- What it does: the middle layer of a tiny three-sided channel that holds a piezo blade. It joins six metal skins into one frame and forms the channel's two corners.
- Datum: centre line of the wall, at its front end; x to the rear, in mm.
- Wall skins, one on each face: x 0 to 11.35, 1.33 high, with a nose 0.9 long and 0.6 high in front.
- Rail skins, one on each face of both rails: 0.85 deep in front, 0.4 at x = 1.0, 0.83 at x = 10.08, then ears 2.2 deep. Depths count from the wall's inner face.
- Ears: slot 1.05 long and 0.67 wide, open to the front, centred 1.165 deep, for the blade's root.
- All skins are 0.08 thick; the channel is 1.7 high outside.
- Load: 0.9 N mm from a stalled blade at the slots.
- 20 a year, dry.

The skins carry the bending; this layer has to hold them apart, stay in one piece round the corners and weigh next to nothing. Between a 1.33 mm wall and a 1.7 mm outside height, two skins a side leave 0.025 mm for it. PET film of that thickness is cut flat by laser and then folded.

Its outline follows the wall with its nose and the two rails with their ears and slots. It has no windows, so it closes any openings in the skins and keeps the whole bonding area.

Each corner is a quarter bend of 0.08 mm inner radius, the same as a skin's thickness. The inner skins of wall and rail can then both run right up to the bend. The film's outer face stretches there by 0.0125 / 0.0925, or 14%, so I fold it hot. Cold, it would spring back and pull on the bonds.

The part in build123d (millimetres):

```python
"""Frame film. Runs through wall and rails, and is their fold."""

from build123d import *

skin_t = 0.08
hinge_t = 0.0075
backing_t = 0.025
bond_t = 0.0125  # half-mil sheet adhesive between a flexure film and what it carries
seat = hinge_t / 2 + bond_t
slot_play = 0.15  # of every cut slot and hole; what stands in it is set in a jig and glued
pan_x = -4.45
blade_y, clamp_x = -2.9, 5.65
pzt_t, core_t = 0.135, 0.05
blade_t = 2 * pzt_t + core_t
root_h = 1.7
root_l = 1.05
insert_t = 0.1
root_t = blade_t + 2 * insert_t
frame_x, frame_l, frame_h, wall_y = pan_x + seat, 11.35, root_h, -1.55
frame_t = 2 * skin_t + backing_t
fold_r = skin_t
wall_h = frame_h - 2 * frame_t
nose_l, nose_h = 0.9, 0.6
blade_offset = wall_y - frame_t - blade_y
rail_front_w = 0.85
rail_waist = (1.0, 0.4)
rail_rear_w = blade_offset - (root_t + slot_play) / 2
ear_x = clamp_x - frame_x
ear_w = 2.2
ear_chamfer = 0.2


def mirrored(half):
    """The corners of an outline that is symmetric about X, from those of its upper half."""
    return [*[(x, -y) for x, y in half], *half[::-1]]


def wall_outline():
    """The wall, with the nose that locates the pivot plate."""
    with BuildSketch() as wall:
        Polygon(*mirrored([(-nose_l, nose_h / 2), (0, nose_h / 2), (0, wall_h / 2), (frame_l, wall_h / 2)]), align=None)
    return wall.sketch


def rail_outline():
    """A rail widens to the rear, and ends in the ear whose slot clamps the blade's root."""
    with BuildSketch() as rail:
        Polygon((0, 0), (frame_l, 0), (frame_l, ear_w), (ear_x, ear_w), (ear_x, rail_rear_w), rail_waist, (0, rail_front_w), align=None)
        chamfer(rail.vertices().group_by(Axis.Y)[-1], ear_chamfer)
        with Locations((ear_x, blade_offset)):
            Rectangle(root_l, root_t + slot_play, align=(Align.MIN, Align.CENTER), mode=Mode.SUBTRACT)
    return rail.sketch


def fold(length, radius, thickness):
    """A quarter bend along X that starts in the XY plane at y = 0 and turns up."""
    with BuildPart() as bend:
        with BuildSketch(Plane.XZ):
            Rectangle(length, thickness, align=Align.MIN)
        revolve(axis=Axis((0, 0, radius + thickness), (1, 0, 0)), revolution_arc=90)
    return bend.part


rise = fold_r + backing_t
with BuildPart() as film:
    with Locations((0, wall_h / 2)):
        add(fold(frame_l, fold_r, backing_t))
    with BuildSketch(Plane((0, wall_h / 2 + rise, rise), x_dir=(1, 0, 0), z_dir=(0, -1, 0))):
        add(rail_outline())
    extrude(amount=backing_t)
    mirror(about=Plane.XZ)
    extrude(wall_outline(), amount=backing_t)

result = film.part
```
